One short link is to do two jobs in a walking toy with a dog, 400,000 times a year.

As a toe, it hangs on the inner side of a foot rail by one hexagon pin, 4.08 mm over corners and 4.5 mm long. From that pin's axis the floor is 4.8 mm below, the rail ends 3.5 mm ahead, and a flat upright block on the foot stands 9.7 mm behind. The toe must touch the floor ahead of the rail and not turn on its pin, with up to 1.3 N under it. It serves left and right feet.

As the dog's hind leg, it takes a 5 mm long hexagon peg of the hip from the inside, and 20 mm below that the pressed pin of a wheel from the outside. The load there is under 0.1 N.

I start from the leg, which fixes two 4 mm holes 20 mm apart. The toe's pin takes a third hole, 14 mm from the first.

The end beyond the last hole is square. On the foot it stands 0.2 mm from the block, so the link can turn only a few degrees before its corner meets it; a round end would roll past. A nub 6 mm ahead of the toe's pin reaches the floor at 4.8 mm. There is one on each edge, because the link is turned over for the other foot, and so one mould serves both.

It is white ABS, 7 mm wide and 5 mm thick, parted at mid-thickness and hollow from one side with 1.5 mm walls. The last two holes are only 6 mm apart, so two 1.1 mm pits thin the solid corners between their bosses.

CAD program (CadQuery, mm):

```python
"""White link. Its origin is the hole for the hip's peg. X runs down the dog's leg, and backward on the foot, where the toe's pin is at x = 14."""

import math
import cadquery as cq

pitch, hole_d, thick = 7, 4, 5
half = pitch / 2                    # half a beam's width, and the radius of its ends
wall, edge, lead, taper = 1.5, 0.4, 0.3, 1

white_link_holes, nub_at, nub_h = (0, 14, 20), 8, 1.3
end = white_link_holes[-1] + half


def coring(x0, x1, corner=0.55):
    """What a plate loses on its hollow side between the holes at x0 and x1: all but a rim, and a boss round each hole."""
    ring = hole_d / 2 + wall + corner - 0.1
    boss = ring - corner
    y = half - wall - corner
    x = math.sqrt(ring**2 - y**2)
    tx, ty = x * boss / ring, y * boss / ring
    side = y + corner
    return (
        cq.Workplane("XY")
        .moveTo(x0 + x, -side)
        .lineTo(x1 - x, -side)
        .tangentArcPoint((x1 - tx, -ty), relative=False)
        .threePointArc((x1 - boss, 0), (x1 - tx, ty))
        .tangentArcPoint((x1 - x, side), relative=False)
        .lineTo(x0 + x, side)
        .tangentArcPoint((x0 + tx, ty), relative=False)
        .threePointArc((x0 + boss, 0), (x0 + tx, -ty))
        .tangentArcPoint((x0 + x, -side), relative=False)
        .close()
        .extrude(thick - wall, taper=taper)
    )


# A plate with draft both ways from its middle, and a bevel round the face that shows.
middle = thick / 2
plate = (
    cq.Workplane("XY", origin=(0, 0, middle))
    .moveTo(0, -half)
    .lineTo(end - 1, -half)
    .tangentArcPoint((end, 1 - half), relative=False)
    .lineTo(end, half - 1)
    .tangentArcPoint((end - 1, half), relative=False)
    .lineTo(0, half)
    .threePointArc((-half, 0), (0, -half))
    .close()
    .extrude(thick - middle, taper=taper)
)
beam = plate.faces(">Z").edges().chamfer(edge).union(plate.mirror("XY", (0, 0, middle)))

nub_low, nub_high = 0.3, thick - edge
nub_middle = (nub_low + nub_high) / 2
nub = (
    cq.Workplane("XY", origin=(nub_at, 0, nub_middle))
    .sketch()
    .rect(2, 2 * (half + nub_h))
    .vertices()
    .fillet(0.6)
    .finalize()
    .extrude(nub_high - nub_middle, taper=taper)
)
nub = nub.union(nub.mirror("XY", (0, 0, nub_middle)))

part = beam.union(nub).cut(coring(*white_link_holes[:2]))

# Through holes with a lead-in at both mouths.
r = hole_d / 2
bore = (
    cq.Workplane("XZ")
    .polyline([(0, 0), (r + lead, 0), (r, lead), (r, thick - lead), (r + lead, thick), (0, thick)])
    .close()
    .revolve(360, (0, 0, 0), (0, 1, 0))
)
for x in white_link_holes:
    part = part.cut(bore.translate((x, 0, 0)))

pits = (
    cq.Workplane("XY")
    .pushPoints([(sum(white_link_holes[1:]) / 2, side * 2) for side in (1, -1)])
    .circle(1.1 / 2)
    .extrude(thick / 2, taper=taper)
)

result = part.cut(pits)
```
